- The side wall of a cover that keeps hands and RF apart: inside it stands a gas box, live with 1 kW at 13.56 MHz.
- Datum: the lid's top face, on the chamber's axis; y points to the rear.
- Below, the wall is joined to a flange 1.5 mm thick that lies on the lid. Above, it is joined to a 2 mm plate whose top is 85 mm over the lid and carries the RF match.
- Front: a gas feed block inside reaches y -192; the legs of the lid's handle outside begin at y -194.75.
- Sides: screw housings outside begin at x ±176.5.
- Rear: a bracket inside, 74 mm wide, centred on x 80 and 69 mm high (only 63 mm up to x 90), has its rear face at y 155. Two hose unions (x 58 and 80, 44 mm up, 15 mm hexagons) and a plug (x 95, 16 mm up) must be reached from outside.
- It is part of the RF's path to earth.
- 150 a year.

At the front there are only 2.75 mm between feed block and handle. A 1.5 mm sheet fits there with 1 mm inside and 0.25 mm outside, and that places the whole wall. The sides stand at x ±175.5, 1 mm inside the screw housings.

I make it from a single strip of 5052-H32, about 1,373 mm long and 81.5 mm high. It is cut by laser, rolled at four corners of 16 mm outside radius and closed by one weld at the rear. 5052 bends without cracking and welds well. Four separate panels would need four seams, each a possible gap in the RF screen. A chromate coat is applied after welding, because it conducts and an anodised one would not.

The rear face lies at y 157, so its inside clears the bracket by 0.5 mm. A gate 66 mm wide, open at the bottom and 56 mm high, frees the unions and the plug. The bracket overlaps it by 4 mm on each side and by 7 mm or more above, and so closes the opening.

CAD program (build123d, mm):

```python
"""Cover wall."""

from build123d import *

COVER_W, COVER_FRONT, COVER_H, COVER_R, SHEET, COVER_TOP_T = 351, -194.5, 85, 16, 1.5, 2
COVER_REAR = 157
SERVICE_X = 80
SERVICE_GATE = (66, 56)
ADD, CUT = Mode.ADD, Mode.SUBTRACT


def outline(corners):
    """A polygon; a third number rounds that corner."""
    with BuildSketch() as shape:
        with BuildLine():
            Polyline(*[c[:2] for c in corners], close=True)
        make_face()
        for x, y, r in (c for c in corners if len(c) == 3):
            fillet(shape.vertices().sort_by_distance((x, y, 0))[0], r)
    return shape.sketch


def rectangle(x0, x1, y0, y1, r=0):
    return outline([(x, y, r) if r else (x, y) for x, y in ((x0, y0), (x1, y0), (x1, y1), (x0, y1))])


def slab(sketch, z0, z1, mode=ADD, plane=Plane.XY):
    """Extrudes a sketch between two heights over a plane."""
    extrude(plane.offset(z0) * sketch, z1 - z0, dir=plane.z_dir, mode=mode)


def cover_outline(inset=0):
    return rectangle(inset - COVER_W / 2, COVER_W / 2 - inset, COVER_FRONT + inset, COVER_REAR - inset, COVER_R - inset)


wide, high = SERVICE_GATE
with BuildPart() as wall:
    slab(cover_outline() - cover_outline(SHEET), SHEET, COVER_H - COVER_TOP_T)
    slab(Pos(SERVICE_X, 0) * rectangle(-wide / 2, wide / 2, -high, high, 4), -COVER_REAR, SHEET - COVER_REAR, CUT, Plane.XZ)

result = wall.part
```
